- One sits at each end of a servo motor's rotor. It keeps the sheet pack from moving along the shaft and gives metal to remove when the rotor is balanced.
- Shaft seat: steel, 30.03 mm. At the front a 33 mm collar stops the ring.
- Sheet pack: 68 mm across, flat ends.
- Magnets lie on the pack from 68 to 74.8 mm across and stop 0.5 mm short of its ends. They must not be pressed on, nor have their field short-circuited.
- The rotor turns inside a 77 mm bore at 2500 rpm and reaches 120 C.
- Needed: 40,000 a year.

Steel would lead the magnets' field round their ends, so the ring is aluminium, which is also easy to drill for balancing. 6061-T6 has the strength for a shrink fit. The disc is blanked and pierced from plate, then only the bore is turned to size.

The bore is 29.96 mm, 0.07 tight on the shaft. At 120 C aluminium has outgrown steel by about 30 x 12e-6 x 100 = 0.036 mm, so 0.03 is left and the ring still grips without a screw or nut. A 0.5 mm lead-in on one side starts it straight.

It is 4 mm thick and 72 mm across. That puts the balancing metal far from the axis, where little has to come off, yet inside the magnets' own diameter. Both faces are flat, so it bears on the sheets and leaves the magnets their 0.5 mm.

The part in CadQuery (millimetres):

```python
"""Balance ring."""

import cadquery as cq

LEAD_IN = 0.5
RING_D = 72
RING_BORE = 29.96  # 0.07 tight cold, 0.03 at 120 C
RING_T = 4

disc = (
    cq.Workplane("XY")
    .circle(RING_D / 2)
    .circle(RING_BORE / 2)
    .extrude(RING_T)
    .faces("<Z")
    .edges(cq.selectors.RadiusNthSelector(0))
    .chamfer(LEAD_IN)
)

result = disc
```
